An air cylinder drives two wire-cutting blades down 10 mm. This part joins blades and cylinder. Origin: middle of the cylinder end plate's underside, on the plane where the first blade's flat face lies; y to the rear, z up.

- End plate: M4 threads at x = ±5, y = 4.45.
- Blades: 36 wide and 1 thick, the second behind the first with 3 between them. M3 holes at x = ±14, z = -40.4; their back edges lie 6 above the holes, and the corners there are rounded to 3.5. They must not shift sideways.
- Two ball bushes, 10 across and 28 long, sit at x = ±20, y = 17.95. They run on fixed pillars.
- Two fixed stops meet the part at x = ±11, y = 18.95, z = -34.4 at the end of the stroke.
- A fixed upright stands at y = 25.95.
- The cylinder pushes with 201 N; 200 a year.

The blades need a stiff, exact seat, while the rest is distance to bridge. A milled 6061 block, 54 wide, does both and keeps the moving mass low.

The cutting force should not hang on two M3 screws. A pocket therefore has its ceiling at z = -34.4, right at the blades' back edges, and pushes them directly. It is 36.03 wide, so its cheeks place the blades to 0.03. A 6 mm web in front is the flat seat and carries the M3 threads.

The same level continues to the rear as the underside, where the stops strike. The bush holes are 10.1, which leaves a film of glue: the bushes set while standing on their pillars, so the holes need no exact pitch. About 2 mm of wall remains outside them, and 1 mm of air to the upright. The M4 screws are sunk 11 from below, so screws of 30 reach the end plate.

The part in build123d (millimetres):

```python
"""Blade holder."""

import itertools
from build123d import *

UP = (0, 0, 1)
RIGHT = (1, 0, 0)
FRONT = (0, -1, 0)
BACK = (0, 1, 0)
CUT = Mode.SUBTRACT
PITCH = {2: 0.4, 3: 0.5, 4: 0.7, 5: 0.8, 6: 1, 8: 1.25, 10: 1.5, 12: 1.75}
CLEAR = {3: 3.4, 4: 4.5, 5: 5.5, 6: 6.6, 8: 9, 10: 11, 12: 13.5}
SINK = {3: 6, 4: 7.6, 5: 9.5, 6: 11}
GLUE_PLAY = 0.1
LEAD_IN = 0.5


def pair(half, middle=0):
    return (middle - half, middle + half)


def spots(*places):
    """Every combination of the given x, y and z values."""
    return list(itertools.product(*(p if isinstance(p, (tuple, list, range)) else (p,) for p in places)))


CABLE_H = 29
BLOCK_H = 13
BLADE_STROKE = 10
BLADE_W, BLADE_T, BLADE_BACK, BLADE_HOLES, SPACER_T, BLADE_PLAY = 36, 1, 6, pair(14), 3, 0.05
BLADE_POCKET_W, BLADE_POCKET_R = BLADE_W + 0.03, 3  # the pocket's cheeks place the blades sideways
STRIP_LENGTH = BLADE_T + SPACER_T
STRIP_HALF = 27
STRIP_BASE_T = 10
PILLARS = spots(pair(20), 18)
PILLAR_BUSH_D = 10
MEETING_H = CABLE_H - 1.2  # here the blades meet a fixed pair that stands below the cable's wires
LOWER_BLADE_H = BLOCK_H + STRIP_BASE_T / 2
UPPER_BLADE_H = 2 * MEETING_H - LOWER_BLADE_H + BLADE_STROKE
TWIN_Y = 4.5
TWIN_H = 101
TWIN_GAP = 3
TWIN_PLATE_T = 10
TWIN_PLATE_HOLES = spots(pair(5), 0)
HOLDER_H, HOLDER_SUNK, HOLDER_REAR = TWIN_H - TWIN_GAP - TWIN_PLATE_T, 11, 25


def facing(at, way, across=None):
    """A place whose z points along way."""
    return Location(Plane(at, x_dir=across or (BACK if abs(Vector(way).X) > 0.9 else Vector(RIGHT) - Vector(way) * Vector(way).X), z_dir=way))


def level(points, z):
    return [(x, y, z) for x, y in points]


def shifted(points, by):
    return [(u + by[0], v + by[1]) for u, v in points]


def boss(points, way, d, length, mode=Mode.ADD):
    with Locations(*[facing(p, way) for p in points]):
        Cylinder(d / 2, length, align=(Align.CENTER, Align.CENTER, Align.MIN), mode=mode)


def drill(points, into, d, depth):
    boss(points, into, d, depth, CUT)


def tap(points, into, m, depth, through=False):
    drill(points, into, m, depth)
    if not through:
        drill(points, into, m - PITCH[m], depth + 2 * PITCH[m])


def counterbore(points, into, m, depth, sunk):
    drill(points, into, CLEAR[m], depth)
    drill(points, into, SINK[m], sunk)


def lead_in(points, into, d):
    with Locations(*[facing(p, into) for p in points]):
        Cone(d / 2 + LEAD_IN, d / 2, LEAD_IN, align=(Align.CENTER, Align.CENTER, Align.MIN), mode=CUT)


def dowel_hole(points, into, d, depth):
    drill(points, into, d, depth)
    lead_in(points, into, d)


def outline(corners):
    """A sketch through corners (u, v) or (u, v, radius)."""
    with BuildSketch() as sketch:
        Polygon(*[c[:2] for c in corners], align=None)
        for u, v, radius in [c for c in corners if len(c) > 2 and c[2]]:
            fillet(sketch.vertices().sort_by_distance((u, v, 0))[0], radius)
    return sketch.sketch


def prism(sketch, axis, span, mode=Mode.ADD):
    """Extrudes a sketch in (y, z), (x, z) or (x, y) along the remaining axis."""
    plane, start = {"x": (Plane.YZ, span[0]), "y": (Plane.XZ, -span[1]), "z": (Plane.XY, span[0])}[axis]
    extrude(plane.offset(start) * sketch, span[1] - span[0], dir=plane.z_dir, mode=mode)


front, height, holes_z, cheek = -6, 45, UPPER_BLADE_H - HOLDER_H, STRIP_LENGTH + BLADE_T
ceiling, rear, pocket = holes_z + BLADE_BACK, HOLDER_REAR - BLADE_PLAY, BLADE_POCKET_W / 2
pillars = shifted(PILLARS, (0, -BLADE_PLAY))
with BuildPart() as holder:
    prism(outline([(front, 0), (front, -height), (cheek, -height), (cheek, ceiling), (rear, ceiling), (rear, 0)]), "x", pair(STRIP_HALF))
    prism(outline([(-pocket, -height), (pocket, -height), (pocket, ceiling, BLADE_POCKET_R), (-pocket, ceiling, BLADE_POCKET_R)]), "y", (0, cheek), CUT)
    tap(spots(BLADE_HOLES, 0, holes_z), FRONT, 3, -front, through=True)
    counterbore(level(shifted(TWIN_PLATE_HOLES, (0, TWIN_Y - BLADE_PLAY)), ceiling), UP, 4, -ceiling, HOLDER_SUNK)
    dowel_hole(level(pillars, ceiling), UP, PILLAR_BUSH_D + GLUE_PLAY, -ceiling)  # the bushes are glued in while they stand on their pillars

result = holder.part
```
